A cleaning dock shows its state by a glowing line round its top, between the housing and the deck under the lid. Take the dock's outline as datum: 395 mm wide in front, 400 at the rear, 295 deep, with corners of 66 and 64. Heights count from the housing's rim, whose top runs from 5 to 8.5 mm inside the outline. The deck plate starts 12 mm inside, lies from 0 to 2.5 up, and needs support along its edge. An LED strip is centred 13 mm inside, with its top 4.6 below the rim; it ends 235 mm back on both sides. The shut lid's underside is 4.5 above the rim. Hinges need the rear free within 134 mm of the centreline, from 228 mm back. Splashes from filling tanks are normal. Yearly need: 60,000.

The band must pass light and carry the deck's edge, so it is polycarbonate, injection moulded as one open ring that stops at the hinges.

Its section is two stacked strips. The upper one is 2.5 mm thick and runs from 5.6 to 11.8 mm inside the outline. It covers the housing's rim, ends level with the deck and leaves a 0.2 mm joint. Its outer top edge is rounded by 1.5 mm. The lower strip is 2.2 mm thick and runs from 9 to 15 mm. Its outer side drops 0.5 mm inside the rim and centres the ring, and its inner 3.2 mm is the ledge that the deck lies on.

The LEDs shine up into that ledge from 2.4 mm below. The deck covers it, so the light must spread sideways into the visible strip. How even the glow is has to be tested. To carry the deck and cover the rim, the ring runs on round the rear corners for some 80 mm beyond the LEDs at each end. Left clear, these ends would let the glowing line fade to dim or dark. So the ring's top and outer side are painted opaque black from 228 mm back to both ends. The paint starts 7 mm before the LEDs end, and the line stops there with a clean edge: it glows across the front and along both sides, and the rear corners are plain black. The paint must be a water-based one for polycarbonate, as strong solvents crack it, and the ledge is kept free of it for the bond. The open ring is limp until it is bonded to the deck. The bond must run unbroken along the ledge, or splashes seep through the joint to the LEDs.

CAD program (FreeCAD, mm):

```python
"""Light band. The top of the housing's rim is at z = 506, the front of the dock's outline at y = 0."""

import math

import FreeCAD as App
import Part
from FreeCAD import Vector

FAR = 700
DOCK_D = 295
FRONT_HALF, REAR_HALF, FRONT_R, REAR_R = 197.6, 199.2, 66, 64
SEAM_Y = 228
DECK_TOP, DECK_INSET, BAND_INSET = 508.5, 12, 5.6
HORN_X = (122, 133.4)


def poly(*corners):
    """A polygon; the third number rounds that corner."""
    points = [Vector(x, y, 0) for x, y, r in corners]
    arcs = []
    for i, (x, y, r) in enumerate(corners):
        p = points[i]
        back = (points[i - 1] - p).normalize()
        ahead = (points[(i + 1) % len(points)] - p).normalize()
        half = back.getAngle(ahead) / 2
        reach = r / math.tan(half)
        middle = p + (back + ahead).normalize() * (r / math.sin(half) - r)
        arcs.append((p + back * reach, middle, p + ahead * reach))
    edges = []
    for arc, following in zip(arcs, arcs[1:] + arcs[:1]):
        edges.append(Part.Arc(*arc).toShape())
        edges.append(Part.LineSegment(arc[2], following[0]).toShape())
    return Part.Face(Part.Wire(edges))


def prism(face, start, end):
    """The face drawn from start to end along z."""
    return face.translated(Vector(0, 0, start)).extrude(Vector(0, 0, end - start))


def brick(x0, x1, y0, y1, z0, z1):
    return Part.makeBox(x1 - x0, y1 - y0, z1 - z0, Vector(x0, y0, z0))


def top_plan(inset):
    """The outline of lid, deck and light band."""
    right = [(FRONT_HALF - inset, inset, FRONT_R - inset), (REAR_HALF + 1 - inset, DOCK_D - inset, REAR_R - inset)]
    return poly(*right, *[(-c[0], *c[1:]) for c in right[::-1]])


under = DECK_TOP - 2.5
part = prism(top_plan(BAND_INSET), under, DECK_TOP)
part = part.makeFillet(1.5, [e for e in part.Edges if e.CenterOfMass.z > DECK_TOP - 0.01])
part = part.fuse(prism(top_plan(9), under - 2.2, under)).removeSplitter()
part = part.cut(prism(top_plan(DECK_INSET - 0.2), under, DECK_TOP))
part = part.cut(prism(top_plan(15), under - 3, under))
part = part.cut(brick(-HORN_X[1] - 0.5, HORN_X[1] + 0.5, SEAM_Y, FAR, 0, FAR))  # it ends at the hinges
# Behind SEAM_Y its top and outer side are painted black, as the LEDs end there

result = part.removeSplitter()
Part.show(result)
```
